- Needed: 12,000 a year, one for each wheel drive of a small robot.
- Job: the last intermediate gear. It takes the drive from one pinion and hands it to the output gear, slowing it 1.5 and then 2.46 times.
- Both mates turn about one axis, 11.25 mm from this gear's fixed 2 mm steel pin. Module 0.5, 20 degrees.
- Driving pinion: nylon, 18 teeth, no shift, from 1.5 to 5.4 mm high.
- Output gear: acetal, 32 teeth, shift -0.3, from 5.5 to 7.8 mm high.
- Below on the same pin, another gear ends at 3.2 mm. A motor pinion passes beneath, its top at 2.65 mm. The case's wall is at 8.1 mm.
- With the motor stalled it carries 0.039 N m. It runs at up to 615 rpm, in grease.

With 11.25 mm between axes, each pair has 45 teeth. That leaves 27 here against the 18, and 13 against the 32. Both sets are one acetal moulding, so no joint carries the torque.

The wheel runs from 3.3 to 5.1 mm high. It clears the motor pinion by 0.65 mm and stays 0.4 mm under the output gear. The small pinion goes on to 8.0 mm, so it covers the output gear's full 2.3 mm face. The gear has 0.1 mm of play at each end.

The pinion takes the higher tooth load, 0.039/0.00325 = 12 N. Its shift of +0.3 thickens the feet of the 13 teeth and keeps the distance right with the mate's -0.3.

A recess 0.6 mm deep in the wheel's back, between hub and rim, holds the moulding gate. The stub there cannot touch the gear below. The 2.1 mm bore runs free on the pin.

CAD program (CadQuery, mm):

```python
"""Third gear."""

import math
import cadquery as cq

LEAD_IN = 0.3
BOX_T = 18.8
BOX_WALL = 1.3
PIN_D = 2
FLOOR_Z = BOX_T / 2 - BOX_WALL
MODULE, PRESSURE_ANGLE, BACKLASH = 0.5, 20, 0.1
THIRD_TEETH = 27
THIRD_PINION_TEETH = 13
THIRD_PINION_SHIFT = 0.3
TIP_CLEARANCE = 0.25
END_PLAY = 0.1
PIN_BORE = PIN_D + 0.1
THIRD_Z, THIRD_FACE = 3.3, 1.8
GEAR_HUB_D, GEAR_RIM, WEB_RECESS = 4.8, 1.4, 0.6  # the gate's stub lies in the recess between hub and rim


def polar(radius, angle):
    return radius * math.cos(angle), radius * math.sin(angle)


def half_tooth_angle(teeth, shift, radius):
    """Half the angle that an involute tooth fills at this radius, without backlash."""
    pressure = math.radians(PRESSURE_ANGLE)
    rolled = math.acos(min(MODULE * teeth / 2 * math.cos(pressure) / radius, 1))
    return (math.pi / 2 + 2 * shift * math.tan(pressure)) / teeth + math.tan(pressure) - pressure - math.tan(rolled) + rolled


def gear_outline(z, teeth, shift=0, addendum=1, mate_addendum=1, thinning=BACKLASH / 2):
    """Involute teeth, the first one on +x. Each tooth is thinned by half the backlash, and its mate's by the other half."""
    pitch_r = MODULE * teeth / 2
    root_r, tip_r = pitch_r + MODULE * (shift - mate_addendum - TIP_CLEARANCE), pitch_r + MODULE * (shift + addendum)
    foot_r = max(root_r, pitch_r * math.cos(math.radians(PRESSURE_ANGLE)))
    radii = [foot_r + (tip_r - foot_r) * share for share in (0, 0.1, 0.3, 0.6, 1)]
    flank = [(r, half_tooth_angle(teeth, shift, r) - thinning / 2 / pitch_r) for r in radii]
    foot, tip = flank[0][1], flank[-1][1]
    pitch = 2 * math.pi / teeth
    outline = cq.Workplane("XY", origin=(0, 0, z)).moveTo(*polar(root_r, -foot))
    for i in range(teeth):
        mid = i * pitch
        outline = (
            outline.lineTo(*polar(foot_r, mid - foot))
            .spline([polar(r, mid - angle) for r, angle in flank[1:]], includeCurrent=True)
            .threePointArc(polar(tip_r, mid), polar(tip_r, mid + tip))
            .spline([polar(r, mid + angle) for r, angle in flank[-2::-1]], includeCurrent=True)
            .lineTo(*polar(root_r, mid + foot))
            .threePointArc(polar(root_r, mid + pitch / 2), polar(root_r, mid + pitch - foot))
        )
    return outline.close()


def recess_r(teeth):
    return MODULE * teeth / 2 - MODULE - GEAR_RIM


z = THIRD_Z
face = THIRD_FACE
top = FLOOR_Z - END_PLAY

wheel = gear_outline(z, THIRD_TEETH).extrude(face)
pinion = gear_outline(z + face, THIRD_PINION_TEETH, THIRD_PINION_SHIFT).extrude(top - z - face)
recess = (
    cq.Workplane("XY", origin=(0, 0, z))
    .circle(recess_r(THIRD_TEETH))
    .circle(GEAR_HUB_D / 2)
    .extrude(WEB_RECESS)
)

gear = (
    wheel.union(pinion)
    .cut(recess)
    .faces(">Z")
    .workplane(origin=(0, 0, 0))
    .hole(PIN_BORE)
)

# The chamfer at the mouth of the bore
gear = gear.faces("<Z").edges(cq.selectors.RadiusNthSelector(0)).chamfer(LEAD_IN)

result = gear
```
